The mower's deck is raised by two linear actuators, and each needs its rear eye anchored to the chassis. Two of your pieces hold each eye, one on either side.

Take the 10 mm pin as datum. The steel surface to build on is flat, 3 mm thick and 27 mm below it. The eye is 20 mm wide, and the two pieces will stand 22 mm apart. The actuator pushes forward with up to 1,500 N, so the pin is driven to the rear. It tilts between 5° and 10° nose up as it works. Its body, 44 mm across, begins 20 mm ahead of the pin; behind the pin there is free space. The pin must go in and out by hand for service. Expect water and grass dust. Quantity: 2,000 a year.

Each piece takes half the push, 750 N, 27 mm above its foot. That is 20 N m trying to tip it backwards. A 5 mm S235 plate, laser-cut and welded on edge, is enough and costs little at this number.

The foot is 45 mm long and lies off-centre: 30 mm behind the pin and 15 mm ahead. The long end is where the load presses down, and the short end stays clear of the actuator's body, which starts at 20 mm. The root stress is 20,250 / (5 × 45² / 6) = 12 MPa.

The hole is 10.3 mm, so the pin slides in by hand even after painting. Bearing pressure is 750 / (10 × 5) = 15 MPa. At least 8.8 mm of metal stays round the hole. The top corners are rounded by 14 and 12 mm, and the rear edge slopes down to the foot.

CAD program (FreeCAD, mm):

```python
"""Actuator lug."""

import FreeCAD as App
import Part
from FreeCAD import Vector

RAIL_Z = (288, 341)
ACTUATOR_PIN = (-42, 368)
FORK_T = 5


def plate(points, t):
    """A flat piece, centred on z = 0, through corners (x, y) or (x, y, radius)."""
    corners = [Vector(p[0], p[1], -t / 2) for p in points]
    part = Part.Face(Part.makePolygon(corners + corners[:1])).extrude(Vector(0, 0, t))
    for p in points:
        if len(p) > 2:
            middle = Vector(p[0], p[1], 0)
            edges = [e for e in part.Edges if e.CenterOfMass.distanceToPoint(middle) < 1e-4]
            part = part.makeFillet(p[2], edges)
    return part


high = ACTUATOR_PIN[1] - RAIL_Z[1]

lug = plate([(-15, -high), (30, -high), (30, 6 - high), (10, 14, 12), (-15, 14, 14)], FORK_T)
result = lug.cut(Part.makeCylinder(10.3 / 2, FORK_T + 2, Vector(0, 0, -FORK_T / 2 - 1)))
Part.show(result)
```
